This is the lower side cover at the corner of a cutting table where the screen's support arm is bolted on. One per machine, 200 a year.

Measure x and y from the table's middle and z from the floor. The cover lies in the plane x = 1,090. It meets an end panel at y = -1,620, where that panel is 581.5 mm high, and another side cover at y = 0, 215 mm high. Its bottom is at z = 65.

Frame arms take M5 screws from below at x = 1,034, y = -1,598, -832, -788 and -22. Three steel spacers, 12 mm across, 18.5 mm long and tapped M5, are welded to its back at (y, z) = (-1,540, 520), (-1,000, 188) and (-100, 188), and a panel 20 mm behind its face is screwed to them. A ledge of 1.5 mm sheet, 18.5 mm deep, is welded behind its upper edge and closes the gap to that panel. Spacers and ledge are made separately.

The arm's wall plate clamps it against a frame plate with four M8 screws, at y = -1,520 ± 52 and z = 113 ± 25. Three cables, 4 to 5 mm thick, pass between them at z = 113. Expect kicks and dust.

The support arm's load goes through the M8 screws into the frame plate, so the cover only has to survive being clamped and kicked. I use 1.5 mm DC01, laser-cut and bent once. The spacers and the ledge are welded on before it is powder-coated, and the spacers' threads are plugged against the powder.

The sheet is 1,618 mm long, which leaves 1 mm at each seam. Its upper edge starts level with the end panel, slopes down between y = -1,440 and -1,010 and runs on at 215 mm to match the next cover. The slope is blended with radii of 30 and 80 mm. All three spacers land on full sheet.

The bottom turns inward by 70 mm. That stiffens the long edge and carries the M5 holes, 56 mm behind the face. The clamped area has four 9 mm holes and a 30 mm hole for the cables.

The model, in CadQuery:

```python
"""Post skirt."""

import math
import cadquery as cq

SHEET, BEND_R = 1.5, 3
BEND = SHEET + BEND_R
WIDTH = 2180
SIDE_X = WIDTH / 2
SEAM_Y = 1620
SKIRT_Z, SKIRT_LOW, SKIRT_KNEE, SKIRT_SHOULDER = 65, 215, 1010, 1440
SKIRT_KNEE_R, SKIRT_SHOULDER_R = 80, 30
TRIM_FOOT = 70
GIRDER_Z = 580
OUTRIGGERS_Y = (-SEAM_Y, -SEAM_Y / 2, 0)
COVER_SCREW_X, COVER_SCREW_Y = 1034, 22
WHITE_TOP = GIRDER_Z + SHEET
POST_AT = (1160, -1520)
POST_CABLE_Z = 113
M5_CLEARANCE, M8_CLEARANCE = 5.5, 9

COVER_HOLES_Y = [y + s * COVER_SCREW_Y for y in OUTRIGGERS_Y for s in (1, -1) if -SEAM_Y < y + s * COVER_SCREW_Y < 0]


def skirt():
    root = SKIRT_Z + BEND
    # The skirt's upper edge runs from the seam to the middle
    sheet = (
        cq.Workplane("YZ", origin=(SIDE_X - SHEET, 0, 0))
        .polyline([
            (-(SEAM_Y - 1), WHITE_TOP),
            (-SKIRT_SHOULDER, WHITE_TOP),
            (-SKIRT_KNEE, SKIRT_LOW),
            (-1, SKIRT_LOW),
            (-1, root),
            (-(SEAM_Y - 1), root),
        ])
        .close()
        .extrude(SHEET)
    )
    for y, z, r in [(-SKIRT_SHOULDER, WHITE_TOP, SKIRT_SHOULDER_R), (-SKIRT_KNEE, SKIRT_LOW, SKIRT_KNEE_R)]:
        sheet = sheet.edges("|X").edges(cq.selectors.NearestToPointSelector((SIDE_X, y, z))).fillet(r)

    # A square bend and its leg
    bend_x = SIDE_X - BEND
    c = math.sqrt(0.5)
    flange = (
        cq.Workplane("XZ", origin=(0, -1, 0))
        .moveTo(SIDE_X, root)
        .threePointArc((bend_x + BEND * c, root - BEND * c), (bend_x, SKIRT_Z))
        .lineTo(SIDE_X - TRIM_FOOT, SKIRT_Z)
        .lineTo(SIDE_X - TRIM_FOOT, SKIRT_Z + SHEET)
        .lineTo(bend_x, SKIRT_Z + SHEET)
        .threePointArc((bend_x + BEND_R * c, root - BEND_R * c), (SIDE_X - SHEET, root))
        .close()
        .extrude(SEAM_Y - 2)
    )
    return sheet.union(flange)


skirt_holes = (
    cq.Workplane("XY", origin=(0, 0, SKIRT_Z))
    .pushPoints([(COVER_SCREW_X, y) for y in COVER_HOLES_Y])
    .circle(M5_CLEARANCE / 2)
    .extrude(BEND)
)
post_plane = cq.Workplane("YZ", origin=(SIDE_X - BEND, POST_AT[1], POST_CABLE_Z))
wall_holes = post_plane.rarray(104, 50, 2, 2).circle(M8_CLEARANCE / 2).extrude(BEND)
cable_hole = post_plane.circle(30 / 2).extrude(BEND)

result = skirt().cut(skirt_holes).cut(wall_holes).cut(cable_hole)
```
